The lid of a small ABS water tank in a toy car must close it for good and without leaks, and give a child a place to fill it from above. The tank's rim lies 4 mm above the axle and is about 32 x 37 mm outside with 1.3 mm walls, from 17 mm behind the axle to 20 mm ahead; the filler comes up 10.5 mm behind the axle on the centre line through an 8.8 mm hole in the outer shell, and ends 14.2 mm above the axle, where a silicone plug with a 6.3 mm shank is pushed in by hand. Plan for 100,000 a year, with no glue.

Without glue, an ultrasonic weld is the quick way to a tight seam. It needs the tank's own plastic, so the lid is moulded ABS.

- A ridge 0.3 mm high and 0.6 mm wide runs all round over the middle of the tank's wall. It melts first and makes the seam. It passes clear behind the filler's neck, so nothing interrupts it.
- A tongue inside the ridge reaches 1 mm into the tank, with about 0.05 mm of play a side, and keeps the lid in place under the welding horn.
- The plate is 1.3 mm thick, like the tank's walls.
- The neck is 8.2 mm across at its top and passes the shell's hole with 0.3 mm all round.
- Its bore is 5.6 mm at the mouth, so the plug's 6.3 mm shank is squeezed by 0.7 mm and holds by itself.

The part in CadQuery (millimetres):

```python
"""Tank lid. It stands on its energy director, which runs all round, clear of the filler's neck."""

import math
import cadquery as cq

LEAST_DRAFT = 0.6
TANK, TANK_WALL = (16, -17, 20, -15.8, 4), 1.3  # half width, tail, head, floor, rim
WELD_RIDGE, WELD_INSET = (0.3, 0.6), 0.6  # the lid's energy director, high and wide, drawn before it melts; from the tank's outside
FILLER_Y, FILLER_D, FILLER_BORE, FILLER_TOP = -10.5, 8.4, 5.6, 14.2


def tan(angle):
    return math.tan(math.radians(angle))


def tank_wall(less, root, tip, draft=0.5):
    """A drafted block along z over the tank's outline, which is smaller by less at the tip and wider toward its root."""
    half, tail, head, _, _ = TANK
    r = max(2 - less, 0.4)
    sections = [
        cq.Sketch()
        .rect(2 * (half - less + more), head - tail - 2 * (less - more))
        .vertices()
        .fillet(r + more)
        .moved(cq.Location((0, 0, z)))
        for z, more in ((root, abs(tip - root) * tan(draft)), (tip, 0))
    ]
    return cq.Workplane("XY", origin=(0, (tail + head) / 2, 0)).placeSketch(*sections).loft(ruled=True)


rim, (high, wide) = TANK[4], WELD_RIDGE
under = rim + high
flank = math.degrees(math.atan((wide - 0.1) / 2 / high))

plate = tank_wall(0.1, under, under + TANK_WALL)
ridge = tank_wall(WELD_INSET - 0.05, under, rim, flank).cut(tank_wall(WELD_INSET + wide / 2, rim, under, flank))
tongue = tank_wall(TANK_WALL - 0.1, under, rim - 1).cut(tank_wall(TANK_WALL + 0.9, rim - 2, under))  # a tongue locates it for welding

neck_height = FILLER_TOP - under - 1
neck = (
    cq.Workplane("XY", origin=(0, FILLER_Y, under + 1))
    .circle((FILLER_D - 0.2) / 2 + neck_height * tan(LEAST_DRAFT))
    .extrude(neck_height, taper=LEAST_DRAFT)
)
bore = (
    cq.Workplane("XY", origin=(0, FILLER_Y, FILLER_TOP))
    .circle(FILLER_BORE / 2)
    .extrude(under - FILLER_TOP, taper=LEAST_DRAFT)
)

result = plate.union(ridge).union(tongue).union(neck).cut(bore)
```
